Twelve stator slots in a 200 V motor need insulation between iron and copper. 72,000 pieces a year.

The slot, measured from the motor's axis:
- Mouth 2.8 mm wide, opening at 19.1 mm under two tooth tips, corner radius there 0.5 mm.
- Flanks parallel to 4.4 mm wide teeth, 30° apart.
- Flat floor at 29.4 mm, corner radius 0.75 mm.
- Length 70 mm in iron, continued by a 3 mm plastic insulator of the same outline at each end.

What happens in it:
- A needle lays enamelled wire through the mouth, which must stay fully open.
- Afterwards a plastic wedge, 4.9 mm wide and 1 mm thick, is pushed in lengthwise to shut the slot from inside.
- Surface path from copper to iron: at least 2 mm.
- Varnish fixes everything at the end.
- Every tenth of a millimetre of wall costs copper.

Polyester film 0.25 mm thick insulates well and takes little room from the copper. It is cut flat on a steel-rule die and folded hot over a form, so it keeps the slot's shape while the needle works.

The film covers floor and flanks, then folds under both tooth tips. Each lip ends flush with the mouth's edge, 1.4 mm from the slot's centre, and leaves the full 2.8 mm open.

The lips make the surface path. The wedge reaches 2.45 mm from the centre, so it laps each lip by 1.05 mm. From the wire the path runs 0.2 mm to the wedge, past its 1 mm edge, back along the lap and over the film's edge: about 2.5 mm.

At 76 mm the liner is as long as the iron and both end insulators together. No joint between film and plastic lies at the stack's sharp edge.

CAD program (CadQuery, mm):

```python
"""Slot liner. Polyester film that lies on the slot's floor and flanks, with a lip folded under each tooth tip."""

from math import cos, radians, sin
import cadquery as cq

SLOTS, SHEETS, SHEET_T = 12, 140, 0.5
STACK = SHEETS * SHEET_T
TOOTH_W, SLOT_MOUTH, SLOT_TOP, SLOT_BOTTOM, SLOT_R, SLOT_TOP_R = 4.4, 2.8, 19.1, 29.4, 0.75, 0.5
INSULATOR_T = 3
LINER_T = 0.25
LINER_L = STACK + 2 * INSULATOR_T
HALF_SLOT = 180 / SLOTS


def flank(s, wall=0):
    """Half the width of a slot, s from the axis, inside a lining of that wall."""
    return (s * sin(radians(HALF_SLOT)) - TOOTH_W / 2 - wall) / cos(radians(HALF_SLOT))


def both_sides(half):
    """A slot's line of corners, continued by its mirror image."""
    return half + [(p[0], -p[1], *p[2:]) for p in half[::-1]]


def slot_lining(wall=0):
    """From the mouth's edge round one half of a slot, inside a lining of that wall."""
    top, floor = SLOT_TOP + wall, SLOT_BOTTOM - wall
    return [(top, SLOT_MOUTH / 2), (top, flank(top, wall), SLOT_TOP_R - wall), (floor, flank(floor, wall), SLOT_R - wall)]


points = both_sides(slot_lining()) + both_sides(slot_lining(LINER_T))[::-1]
liner = cq.Workplane("XY").polyline([p[:2] for p in points]).close().extrude(LINER_L)
for u, v, radius in (p for p in points if len(p) == 3):
    liner = liner.edges("|Z").edges(cq.selectors.NearestToPointSelector((u, v, LINER_L / 2))).fillet(radius)

result = liner
```
